- Holds a cable socket below the edge of a granulator's side wall, so that the belt guard's cable can be unplugged before the guard comes off.
- Datum: the socket's axis.
- Round panel socket with a 16 mm threaded body, a 20 mm flange in front and a nut 19 mm across flats behind.
- The wall's lower edge is 28 mm above the axis. Two M5 threads in its inner face are 60 mm above the axis, 20 mm apart.
- A hand pushes the plug on from the wall's outer side, with up to 100 N.
- Indoors, in dust and vibration.
- 40 a year.

The socket only needs a flat panel that hangs down past the wall, so the tab is a plain strip of 3 mm S235, 40 mm wide and 95 mm long. It is laser-cut with no bend, deburred by tumbling and zinc-plated.

A 16.2 mm hole takes the socket, and 40 mm of width leaves room round its flange and nut. Two 5.5 mm holes, 60 mm higher, match the wall's threads; two screws also stop the tab from turning when the plug's ring is tightened.

Pushing the plug on bends the strip away from the wall, about its screws: 100 N at 60 mm on the 29 x 3 mm left beside their holes gives 138 MPa, so it springs back. The corners are rounded to 5 mm, since hands reach in here.

The part in build123d (millimetres):

```python
"""Socket tab."""

from build123d import *

def grid(xs, ys):
    return [(x, y) for x in xs for y in ys]


CLEAR = {4: 4.5, 5: 5.5, 6: 6.6, 8: 9, 10: 11, 12: 13.5, 16: 17.5}  # ISO 273, medium
GUARD_T = 3
SOCKET_TAB = (20, -20, 75)
SOCKET_TAB_SCREWS = grid((-10, 10), (60,))
LOW = (Align.CENTER, Align.CENTER, Align.MIN)
UP = (0, 0, 1)
CUT = Mode.SUBTRACT


def outline(corners):
    if sum(a[0] * b[1] - a[1] * b[0] for a, b in zip(corners, [*corners[1:], corners[0]])) < 0:
        corners = corners[::-1]
    with BuildSketch() as sketch:
        Polygon(*[c[:2] for c in corners], align=None)
        for corner in corners:
            if len(corner) > 2:
                fillet(sketch.vertices().sort_by_distance((*corner[:2], 0))[0], corner[2])
    return sketch.sketch


def both(half):
    return (-half, half)


def aim(point, way):
    return Plane(origin=point, z_dir=way).location


def level(points, z):
    return [(p[0], p[1], z) for p in points]


def drill(points, way, diameter, depth):
    with Locations(*[aim(p, way) for p in points]):
        Cylinder(diameter / 2, depth, align=LOW, mode=CUT)


def pierce(points, diameter, thick):
    drill(level(points, 0), UP, diameter, thick)


def plate(corners, thick, holes=()):
    """A flat plate on z = 0; holes are (diameter, places)."""
    with BuildPart() as flat:
        extrude(outline(corners), thick)
        for diameter, places in holes:
            pierce(places, diameter, thick)
    return flat.part


def oblong(xs, ys, *radius):
    return [(xs[0], ys[0], *radius), (xs[1], ys[0], *radius), (xs[1], ys[1], *radius), (xs[0], ys[1], *radius)]


half, low, high = SOCKET_TAB

result = plate(oblong(both(half), (low, high), 5), GUARD_T, [(16.2, [(0, 0)]), (CLEAR[5], SOCKET_TAB_SCREWS)])
```
